Users press vessels onto this part of a vortex mixer: round tubes 10.8 to 29.3 mm across by their tips, or flat-bottomed vessels up to 45 mm. They must change between the two in seconds, by hand.

It sits in a round cradle. Zero is the axis at the middle of the cradle's groove, which is 64.6 mm across and 2 mm high under a 62.6 mm lip. The lip is open over 31 mm at two opposite places, and the cradle is 72 mm outside. Its dish falls from 1 mm below zero at the edge, through 7.9 at 22 mm radius, to 12.7 at 11 mm. A boss 20 mm wide rises in its middle to 9 below zero, and a screw head 8 mm wide to 5.6 when the head is pressed.

Expect 30 N of push, 3,200 rpm, and washing with water and 70% ethanol. 10,000 a year.

Two kinds of vessel and a quick change lead to one reversible piece with a working face on each side. Rubber grips the vessel and lets the rim snap into the groove; EPDM stands the washing.

The rim is 64.4 mm across and 2.2 mm thick, so the groove squeezes it by 0.2 mm and the lip holds it by 0.9 mm. Rim and tabs are the same above and below the middle, so it fits either way up. The two tabs, 12 mm wide, reach 38 mm out, 2 mm past the cradle, for fingers to peel it.

One face is a dome 12 mm high with a round cup, 24 mm wide and 9 mm deep. Small tips rest on its floor and the 50 ml tube's tip in its mouth. Turned down, the dome lies in the dish, and its cup clears the boss by 0.7 mm.

The other face has 60 studs, 3 mm high, in four rings out to 50 mm across. It is pressed in a mould parted at the rim.

The model, in CadQuery:

```python
"""Insert. Cup on one face, studs on the other. The cup takes the tip of any tube up to 50 ml."""

import cadquery as cq

RIM_T = 2.2
LIP_D = 62.6
GROOVE_D = 64.6
DOME_H, CUP_D, CUP_DEPTH, TAB_W, TAB_REACH = 12, 24, 9, 12, 38
STUD_RINGS, STUD_D, STUD_H = [(6, 6), (12, 12), (18, 18), (24, 24)], 3, 3  # radius and number

r, dome, half, cup = GROOVE_D / 2 - 0.1, LIP_D / 2 - 0.3, RIM_T / 2, CUP_D / 2
cup_r = (cup**2 + CUP_DEPTH**2) / (2 * CUP_DEPTH)

body = (
    cq.Workplane("XZ")
    .moveTo(0, -half)
    .lineTo(r - 0.4, -half)
    .lineTo(r, 0)
    .lineTo(r - 0.4, half)
    .lineTo(dome, half)
    .threePointArc((22, 7.9), (cup + 0.6, DOME_H))
    .lineTo(0, DOME_H)
    .close()
    .revolve(360, (0, 0, 0), (0, 1, 0))
    .cut(cq.Workplane(origin=(0, 0, DOME_H - CUP_DEPTH + cup_r)).sphere(cup_r))
)

tabs = (
    cq.Workplane(origin=(0, 0, -half))
    .pushPoints([(0, TAB_REACH - TAB_W / 2), (0, TAB_W / 2 - TAB_REACH)])
    .circle(TAB_W / 2)
    .extrude(RIM_T)
    .edges("%CIRCLE")
    .fillet(0.7)
)
body = body.union(tabs)

stud = cq.Solid.makeCone(STUD_D / 2 - 0.4, STUD_D / 2, STUD_H)
for radius, count in STUD_RINGS:
    studs = (
        cq.Workplane(origin=(0, 0, -half - STUD_H))
        .polarArray(radius, 0, 360, count)
        .eachpoint(lambda loc: stud.moved(loc), True)
    )
    body = body.union(studs)

result = body
```
